Design the piece that joins a compass to the top of its mast on an outdoor multirotor.

- The compass is a disc, 55 mm in diameter and 28 g. Its flat underside has three M3 threads, 6 mm deep, equally spaced on a 21 mm radius.
- The mast is a tube, 17 mm outside and 15 mm inside, to be bonded.
- A 3 mm lead leaves the compass at its centre and goes down the tube.
- The screws are driven from below, beside the mast.
- The compass must sit square to the mast, and nothing magnetic may be near it.
- Rain and rotor vibration act on it all day.
- Need: 25 a year.

Everything here is round about one axis, so I turn it from 6061-T6 bar. Flange and socket then come out square to each other, and the aluminium leaves the compass undisturbed.

The flange is 55 mm across, like the compass, and 3 mm thick. An M3 × 8 screw passes through it and engages 5 mm of the 6 mm thread. The screws are of A4 stainless steel, which is practically non-magnetic; ordinary steel ones would disturb the compass. The three 3.4 mm holes are drilled in a jig.

The socket is 17.3 mm in bore, for 0.15 mm of adhesive all round, and 18 mm deep, slightly more than the tube's diameter, so that the bond resists tilting. Its outside is only 21 mm. That leaves more than 7 mm between socket and screw heads, room for a key.

A 10 mm hole through the flange passes the lead and leaves a shoulder on which the tube's end stops. The socket's mouth is chamfered to guide the tube in.

The model, in CadQuery:

```python
"""Mast head, drawn upside down: the compass sits against the face at z = 0, and the mast's socket points up."""

import cadquery as cq

CLEAR = {3: 3.4, 4: 4.5, 5: 5.5}
TUBE_GLUE = 0.3
BUSH_D = 10  # hole for the compass's lead
MAST_D = 17
MAST_SOCKET, MAST_GRIP = 21, 18
MAST_HEAD_SCREWS = 21
COMPASS_D = 55


def section(outside, inside):
    """Half section of a turned piece: diameters and heights, both from the bottom up."""
    return cq.Workplane("XZ").polyline([(d / 2, z) for d, z in outside + inside[::-1]]).close()


def mast_end(flange, t):
    """Outside and inside of a flange with a socket for the mast."""
    top, seat = t + MAST_GRIP, MAST_D + TUBE_GLUE
    return ([(flange, 0), (flange, t - 1), (flange - 2, t), (MAST_SOCKET, t), (MAST_SOCKET, top - 0.5), (MAST_SOCKET - 1, top)],
            [(BUSH_D, 0), (BUSH_D, t), (seat, t), (seat, top - 0.5), (seat + 1, top)])


MAST_HEAD = mast_end(COMPASS_D, 3)
MAST_HEAD_HOLES = cq.Workplane("XY").polarArray(MAST_HEAD_SCREWS, 0, 360, 3).circle(CLEAR[3] / 2).extrude(3)

head = section(*MAST_HEAD).revolve(360, (0, 0, 0), (0, 1, 0)).cut(MAST_HEAD_HOLES)

result = head
```
